This is the left main member of a tracked mower's frame, 200 a year, painted and used outdoors. Measured forward from its rear end on the centreline, it meets a 25 mm deep cross tube at 12.5, leaning 50 mm square legs at 25 and 730, and a 50 mm square nose tube at 810 that turns 45 degrees inward. Two crank pivots cross it sideways at 212 and 662 in 20 mm tubes; four M8 bolts of a deck guide cross at 427 and 503, 12 above and below centre; four M8 bolts for hand levers pass vertically at 567, 643, 692 and 768, 8 outboard of centre, all in 12 mm sleeves. A post on top, centred at 61, takes a stalled actuator's 3,000 N, 158 mm above the centreline and 42 outboard of it.

The actuator's push makes 3,000 N x 158 mm = 474 N·m upright and 126 sideways. Even if all of it reaches the guide bolts' holes, the weakest section, a 50 x 50 x 2.5 tube has about 5,900 mm³ there against the first and 3,900 against the second. With the direct push that is about 121 MPa. S235 is enough, and it welds readily to the legs and nose.

The tube is sawn, with a 22.5 degree mitre at the front so that rail and nose share the 45 degree turn. A jig sets the holes. They are 20.2 and 12.2 mm, 0.2 over the tubes and sleeves that are welded in, because an M8 or M12 bolt would otherwise pull the thin walls together. The vertical sleeve at 643 passes the pivot tube at 662 with 3 mm between them.

Two 9 mm holes in the top wall, at 735 and 785, are spares for attachments, though a lever bracket laps over them on this side.

The part in CadQuery (millimetres):

```python
"""Left rail."""

import math
import cadquery as cq

TUBE = 50
FRAME_TUBE = (TUBE, TUBE, 2.5, 6)
RAIL_Y = 340
FRAME_REAR, NOSE_X, NOSE_CHAMFER = -465, 443, 98
RAIL_FRONT = NOSE_X - NOSE_CHAMFER
NOSE_MITRE = 22.5
SPARE_HOLES_X = (270, 320)  # for attachments
SLEEVE, SLEEVE_PLAY = {8: 12, 10: 14}, 0.2  # welded through a tube where a bolt would crush it and dressed flush
CLEAR = {3: 3.4, 4: 4.5, 5: 5.5, 6: 6.6, 8: 9, 10: 11, 12: 13, 16: 17}  # holes for bolts
PIVOT_X = (197, -253)
CRUSH_TUBE_D = 20
GUIDE_BOLTS = (76, 24)
LEVER_X = (140, 265)
BRACKET_BOLTS = 76
BRACKET_BOLT_Y = 348


def sawn_tube(section, length, start=0, end=0):
    """Box tube along X from 0 to length, with mitred ends."""
    w, h, wall, r = section
    lean = [w * math.tan(math.radians(m)) for m in (start, end)]
    stock = cq.Workplane("YZ").workplane(offset=-w)
    outer = stock.rect(w, h).extrude(length + 2 * w).edges("|X").fillet(r)
    inner = stock.rect(w - 2 * wall, h - 2 * wall).extrude(length + 2 * w).edges("|X").fillet(r - wall)
    plan = (
        cq.Workplane("XY")
        .polyline([(-lean[0], -w), (length - lean[1], -w), (length + lean[1], w), (lean[0], w)])
        .close()
        .extrude(h, both=True)
    )
    return outer.cut(inner).intersect(plan)


BRACKET_BOLTS_X = [x + k * BRACKET_BOLTS / 2 for x in LEVER_X for k in (-1, 1)]

pivot_holes = (
    cq.Workplane("XZ")
    .pushPoints([(x - FRAME_REAR, 0) for x in PIVOT_X])
    .circle((CRUSH_TUBE_D + SLEEVE_PLAY) / 2)
    .extrude(TUBE, both=True)
)
guide_holes = (
    cq.Workplane("XZ", origin=(-FRAME_REAR, 0, 0))
    .rarray(*GUIDE_BOLTS, 2, 2)
    .circle((SLEEVE[8] + SLEEVE_PLAY) / 2)
    .extrude(TUBE, both=True)
)
spare_holes = (
    cq.Workplane("XY")
    .pushPoints([(x - FRAME_REAR, 0) for x in SPARE_HOLES_X])
    .circle(CLEAR[8] / 2)
    .extrude(TUBE)
)
lever_holes = (
    cq.Workplane("XY")
    .pushPoints([(x - FRAME_REAR, BRACKET_BOLT_Y - RAIL_Y) for x in BRACKET_BOLTS_X])
    .circle((SLEEVE[8] + SLEEVE_PLAY) / 2)
    .extrude(TUBE, both=True)
)

result = (
    sawn_tube(FRAME_TUBE, RAIL_FRONT - FRAME_REAR, 0, NOSE_MITRE)
    .cut(pivot_holes)
    .cut(guide_holes)
    .cut(spare_holes)
    .cut(lever_holes)
)
```
